This base carries everything inside a window cleaning robot. Datum: glass plane, midway between the discs; mm.
- Shell: rim z 25, R70 about x ±76, wall 2.2. Its 6 mm screw bosses end at z 49: (±114.5,±44.5), (36,−56), (−36,56), (−132,±15.5). Its rope collar, bore 7.7, spans z 30.3–33.8.
- Gearmotors: shafts 6 at (±74,0), faces z 20, boxes 46×32 with 15 behind the shaft, turned −44° (left), 136° (right). M3 holes, local: (−9,±9), (24,±9). Shaft washers 13.5×1, squeezed to 0.8.
- Seal rings: bore 86.1, height 2.2, hung from z 18; the duct draws air from inside them.
- Discs, turning below: R57 about the shafts, top z 14.5, hubs R7.3 to z 17. The cloth rings round them cover the shell screws and come off by hand.
- Duct lid: z 30, over 1.35 foam. Duct 27 wide, end centres R47 at −23°/157°. Screws: R44 at 88°, 128°, 268°, 308°; R66.5 at −23°, 157°.
- Main board z 52.5: (58,±46), (94,±46). Lamp board z 26.5: (−13,−56), (5,−56); window 12.6×16×1 at (−4,−56).
- Battery 31×49 at (117,0).
- Wire bundles, 3.5 thick, of separate cores (1.6 at most) pressed in one at a time: (−62,50), (−20,49), (6,54), (21,−43.5).
- Rope 4 at x −139.7: 600 N along −x at z 25. Motors 2 N m each; suction 42 N.
- 60,000 yearly.

Nearly every neighbour is reached straight up or down, so one ABS moulding with a 2 mm floor can hold them all. Its top face at z 20 seats the gearmotors, and the duct's walls rise from it.

The shell screws come from below through hollow towers with a 2 mm web at z 47 to 49. A 9.5 mm screw then has 7.5 mm in the shell's boss, and a shallow cup on each tower leads the boss in.

The rope sets the left end. Two gussets, 1.8 mm thick and 10 mm high at the eye, run back into the floor; alone they would see 600/35 = 17 MPa. Two webs tie the eye to the screw towers beside it. The stress right under the rope is higher and needs a pull test.

Low fences surround gearbox ends and battery. Each wire clip has an opening under it, through which the mould forms the barbs without a slide.

CAD program (CadQuery, mm):

```python
"""Chassis."""

import math
import cadquery as cq

BOTH_ENDS = (0, 180)  # the drive train is the same when turned end for end
SPAN = 76  # from the middle to the centre of each round end
WALL = 2.2
SHELL_Z = 25
SHELL_SIDE = [(70, SHELL_Z), (69.8, 34.5), (67.6, 37), (65.8, 68)]  # radius, height: band, ledge, wall
ROPE_X = -139.7
ROPE_D = 4.5
NOTCH_Z = SHELL_SIDE[2][1]
WINDOW_SINK = 0.8
BASE_R, BASE_Z, FLOOR_T, BASE_INNER_R, LIP_H = 69, 18, 2, 66.2, 3  # floor and lip
FLOOR_Z = BASE_Z + FLOOR_T
EYE_TOWERS = [(-132, y) for y in (-15.5, 15.5)]  # these tie the shell to the rope's eye
TOWERS = [(x, y) for x in (-114.5, 114.5) for y in (-44.5, 44.5)] + [(36, -56), (-36, 56)] + EYE_TOWERS  # shell screws, reached past the discs once the cloth rings are off
TOWER_Z, TOWER_WEB, TOWER_BORE, BOSS_R = 49, 2, (3.7, 3.2), 3
PILOT, PILOT_DEPTH, CLEAR = 2.3, 10, 3.3  # for 2.9 mm thread-forming screws
SMALL_PILOT = 1.75
SMALL_BOSS_R = 2.3
NOTCH_FLOOR = 3.2
COLLAR_Z = 30.3
EYE_WALL, EYE_TOP, EYE_RIB, EYE_RIB_Y, EYE_RIB_END = 1.5, NOTCH_Z - NOTCH_FLOOR - 0.2, 1.8, 3.2, -92
CLIPS = [(-62, 50), (-20, 49), (6, 54), (21, -43.5)]  # three for the shell's loom, one for motor A's leads
CLIP_L, CLIP_ROOM, CLIP_WALL, CLIP_H, CLIP_MOUTH = 5, 4.2, 1.3, 5.5, 1.1
M3_CLEAR = 3.4
POST_BORE = (2.4, 1.9)
SEAL_SEAT_R, SEAL_SEAT_H, PORT_R = 43, 2.4, 40
DISC_X = 74
MOTOR_TURN = -44
GASKET_FITTED = 0.8
GASKET_SEAT = 15
BOX_W = 32
BOX_END = 15
BOX_HOLES = [(x, y) for x in (-9, 24) for y in (-9, 9)]
SHAFT_D = 6
DUCT_TURN, DUCT_SPAN, DUCT_R, DUCT_WALL = -23, 47, 13.5, 2
COVER_Z = 30
FOAM_FITTED = 1.35


def polar(r, angle):
    return r * math.cos(math.radians(angle)), r * math.sin(math.radians(angle))


FAN_SCREWS = [polar(44, angle + end) for angle in (88, 128) for end in BOTH_ENDS]
END_SCREWS = [polar(66.5, DUCT_TURN + end) for end in BOTH_ENDS]
BOARD_T = 1.6
MAIN_AT = cq.Vector(72, 0, 52.5)
MAIN_HOLES = [(x, y) for x in (-14, 22) for y in (-46, 46)]
LAMP_HOLES = [(-15, 0), (3, 0)]
LAMP_EYE = -6
LAMP_AT = cq.Vector(2, -56, 28.1)
FLOOR_WINDOW = (12.6, 16)
BATTERY_X = 117
BATTERY_SIZE = (31, 49, 28)


def oval(rows):
    """A body with two round ends, through rows of (radius, height)."""
    left = [(-r, z) for r, z in rows]
    middle = cq.Workplane("YZ").polyline(rows + left[::-1]).close().extrude(SPAN, both=True)
    end = (
        cq.Workplane("YZ", origin=(SPAN, 0, 0))
        .polyline([(0, rows[0][1]), *left, (0, rows[-1][1])])
        .close()
        .revolve(180, (0, 0, 0), (0, 1, 0))
    )
    return middle.union(end).union(end.rotate((0, 0, 0), (0, 0, 1), 180))


def pins(places, z0, z1, r0, r1):
    """Tapered posts or cores from height z0 to z1."""
    pin = cq.Solid.makeCylinder(r0, z1 - z0) if r0 == r1 else cq.Solid.makeCone(r0, r1, z1 - z0)
    return cq.Workplane().newObject([pin.moved(cq.Location((x, y, z0), (0, 0, 1), 35)) for x, y in places])


def duct_outline(r, z):
    return cq.Workplane(origin=(0, 0, z)).slot2D(2 * DUCT_SPAN + 2 * r, 2 * r, DUCT_TURN)


def rounded(width, height, r):
    return cq.Sketch().rect(width, height).vertices().fillet(r)


def main_posts():
    return [(MAIN_AT.x + x, y) for x, y in MAIN_HOLES]


def make_chassis():
    lip_r = SHELL_SIDE[0][0] - WALL - 0.25
    lamp_bosses = [(LAMP_AT.x + x, LAMP_AT.y) for x, _ in LAMP_HOLES]
    lamp_seat = LAMP_AT.z - BOARD_T

    chassis = oval([(BASE_R - 0.8, BASE_Z), (BASE_R, BASE_Z + 1), (BASE_R - 0.1, SHELL_Z)])
    chassis = chassis.union(oval([(lip_r, SHELL_Z), (lip_r - 0.1, SHELL_Z + LIP_H - 0.5), (lip_r - 0.5, SHELL_Z + LIP_H)]))  # locates the shell
    chassis = chassis.cut(oval([(BASE_INNER_R - 1, FLOOR_Z), (BASE_INNER_R - 0.2, FLOOR_Z + 0.8), (BASE_INNER_R, SHELL_Z + LIP_H)]))

    # All that follows is inside or underneath
    duct_h = COVER_Z - FOAM_FITTED - FLOOR_Z
    duct = duct_outline(DUCT_R + DUCT_WALL, FLOOR_Z).extrude(duct_h, taper=1)
    duct = duct.cut(duct_outline(DUCT_R, FLOOR_Z).extrude(duct_h, taper=-1))
    chassis = (
        chassis.union(duct)
        .union(pins(FAN_SCREWS + END_SCREWS, FLOOR_Z, COVER_Z, BOSS_R + 0.1, BOSS_R - 0.1))
        .cut(pins(FAN_SCREWS + END_SCREWS, COVER_Z - PILOT_DEPTH, COVER_Z, PILOT / 2 - 0.05, PILOT / 2 + 0.05))
    )

    # fences round the gearboxes' ends, and the battery's cradle
    fence_outline = (
        cq.Sketch()
        .push([(-BOX_END / 2 - 2.1, 0)])
        .rect(BOX_END - 1, BOX_W + 3.2)
        .reset()
        .rect(2 * BOX_END + 0.4, BOX_W + 0.4, mode="s")
    )
    fence = (
        cq.Workplane(origin=(-DISC_X, 0, FLOOR_Z))
        .transformed(rotate=(0, 0, MOTOR_TURN))
        .placeSketch(fence_outline)
        .extrude(7, taper=1)
    )
    for end in BOTH_ENDS:
        chassis = chassis.union(fence.rotate((0, 0, 0), (0, 0, 1), end))
    battery = cq.Workplane(origin=(BATTERY_X, 0, FLOOR_Z))
    cradle = battery.placeSketch(rounded(BATTERY_SIZE[0] + 4, BATTERY_SIZE[1] + 4, 2.5)).extrude(7, taper=1)
    room = (
        cq.Workplane(origin=(BATTERY_X, 0, FLOOR_Z))
        .placeSketch(rounded(BATTERY_SIZE[0] + 1, BATTERY_SIZE[1] + 1, 1))
        .extrude(7, taper=-1)
    )
    chassis = chassis.union(cradle.cut(room))

    for x, y in TOWERS:  # ribs from the towers to the rim
        centre = max(-SPAN, min(SPAN, x))
        reach = math.hypot(x - centre, y)
        rib = (
            cq.Workplane(cq.Plane(origin=(x, y, FLOOR_Z), xDir=(x - centre, y, 0), normal=(0, 0, 1)))
            .rect(BASE_INNER_R + 0.6 - reach, 1.3, centered=(False, True))
            .extrude(4.5, taper=1)
        )
        chassis = chassis.union(rib)
    chassis = (
        chassis.union(pins(TOWERS, FLOOR_Z, TOWER_Z + 1.5, TOWER_BORE[0] + 1.7, TOWER_BORE[1] + 1.7))
        .cut(pins(TOWERS, BASE_Z, TOWER_Z - TOWER_WEB, *TOWER_BORE))
        .cut(pins(TOWERS, TOWER_Z, TOWER_Z + 1.5, BOSS_R + 0.15, BOSS_R + 0.7))  # a cup leads each boss in
        .cut(pins(TOWERS, TOWER_Z - TOWER_WEB, TOWER_Z, CLEAR / 2, CLEAR / 2))
        .union(pins(main_posts(), FLOOR_Z, MAIN_AT.z, POST_BORE[0] + 1.5, BOSS_R))
        .cut(pins(main_posts(), BASE_Z, MAIN_AT.z - PILOT_DEPTH - 2, *POST_BORE))
        .cut(pins(main_posts(), MAIN_AT.z - PILOT_DEPTH, MAIN_AT.z, PILOT / 2 - 0.05, PILOT / 2 + 0.05))
        .union(pins(lamp_bosses, FLOOR_Z, lamp_seat, SMALL_BOSS_R + 0.1, SMALL_BOSS_R - 0.05))
        .cut(pins(lamp_bosses, lamp_seat - 6, lamp_seat, SMALL_PILOT / 2 - 0.03, SMALL_PILOT / 2 + 0.03))
    )

    # the lower lamps and receiver look through the pane here
    for extra, r, depth in ((-3, 1, FLOOR_T), (0.3, 2, WINDOW_SINK)):
        window = (
            cq.Workplane(origin=(LAMP_AT.x + LAMP_EYE, LAMP_AT.y, BASE_Z))
            .placeSketch(rounded(FLOOR_WINDOW[0] + extra, FLOOR_WINDOW[1] + extra, r))
            .extrude(depth)
        )
        chassis = chassis.cut(window)

    chassis = chassis.union(rope_eye(EYE_WALL)).union(eye_ribs()).cut(rope_eye(0))

    clip = wire_clip()
    for x, y in CLIPS:
        chassis = chassis.union(clip.translate((x, y, FLOOR_Z)))
    chassis = chassis.cut(
        cq.Workplane(origin=(0, 0, BASE_Z)).pushPoints(CLIPS).rect(CLIP_L, CLIP_ROOM).extrude(FLOOR_T)
    )  # the mould reaches the barbs through here

    disc = cq.Workplane(origin=(-DISC_X, 0, BASE_Z))
    seat = disc.circle(SEAL_SEAT_R).circle(SEAL_SEAT_R - 1.5).extrude(-SEAL_SEAT_H)  # seat of the lip seal
    port = (
        cq.Workplane(origin=(-DISC_X, 0, BASE_Z))
        .circle(PORT_R)
        .extrude(FLOOR_T)
        .intersect(duct_outline(DUCT_R - 1, BASE_Z).extrude(FLOOR_T))
    )  # air port
    shaft = cq.Workplane(origin=(-DISC_X, 0, BASE_Z)).circle(SHAFT_D / 2 + 1).extrude(FLOOR_T)
    screws = (
        cq.Workplane(origin=(-DISC_X, 0, BASE_Z))
        .transformed(rotate=(0, 0, MOTOR_TURN))
        .pushPoints(BOX_HOLES)
        .circle(M3_CLEAR / 2)
        .extrude(FLOOR_T)
    )
    for end in BOTH_ENDS:
        chassis = chassis.union(seat.rotate((0, 0, 0), (0, 0, 1), end))
        for hole in (port, shaft, screws):
            chassis = chassis.cut(hole.rotate((0, 0, 0), (0, 0, 1), end))
    return chassis.cut(pins([(-DISC_X, 0), (DISC_X, 0)], FLOOR_Z - GASKET_FITTED, FLOOR_Z, GASKET_SEAT / 2, GASKET_SEAT / 2))


def rope_eye(wall):
    """The rope's way down through the chassis and out of the rim; with a wall, the eye round it."""
    r, tunnel = ROPE_D / 2 + wall, 3.5 + wall
    length = 4 if wall else 8
    return (
        cq.Workplane(origin=(ROPE_X - length / 2, 0, BASE_Z))
        .rect(length, 2 * r - 0.6)
        .extrude(tunnel, taper=2)
        .union(pins([(ROPE_X, 0)], BASE_Z, EYE_TOP + 0.2 * (not wall), r + 0.2, r - 0.1))
    )


def eye_ribs():
    """Two webs tie the eye to the towers beside it, and two gussets lead the rope's pull into the floor."""
    top = COLLAR_Z - 0.3
    outline = cq.Sketch()
    for x, y in EYE_TOWERS:
        side = math.copysign(EYE_RIB_Y, y)
        dx, dy = x - ROPE_X, y - side
        length = math.hypot(dx, dy) - TOWER_BORE[0] - 0.4
        web = cq.Location((ROPE_X, side, 0), (0, 0, 1), math.degrees(math.atan2(dy, dx)))
        outline.push([web * cq.Location((length / 2, 0, 0))]).rect(length, EYE_RIB)
        outline.push([((ROPE_X - 3 + EYE_RIB_END) / 2, side)]).rect(EYE_RIB_END - ROPE_X + 3, EYE_RIB)
    # they end in the fence round gearbox A
    outline.push([cq.Location((-DISC_X, 0, 0), (0, 0, 1), MOTOR_TURN)])
    outline.rect(2 * BOX_END + 1.5, BOX_W + 1.5, mode="s").clean()
    slope = (
        cq.Workplane("XZ")
        .polyline([(EYE_TOWERS[0][0] + 12, top), (EYE_RIB_END, FLOOR_Z + 5), (EYE_RIB_END, top)])
        .close()
        .extrude(2 * EYE_RIB_Y, both=True)
    )
    return cq.Workplane(origin=(0, 0, FLOOR_Z)).placeSketch(outline).extrude(top - FLOOR_Z, taper=0.6).cut(slope)


def wire_clip():
    """Two barbed prongs."""
    half, mouth, top = CLIP_ROOM / 2, CLIP_MOUTH / 2, CLIP_H + 2.2
    prong = [(half, 0), (half + CLIP_WALL, 0), (half + CLIP_WALL - 0.15, top), (half, top), (mouth, CLIP_H + 0.7), (mouth, CLIP_H), (half - 0.06, CLIP_H)]
    return (
        cq.Workplane("YZ")
        .polyline(prong)
        .close()
        .extrude(CLIP_L / 2, both=True)
        .mirror("XZ", union=True)
        .intersect(cq.Workplane().rect(CLIP_L, 2 * CLIP_ROOM).extrude(top, taper=1))
    )


result = make_chassis()
```
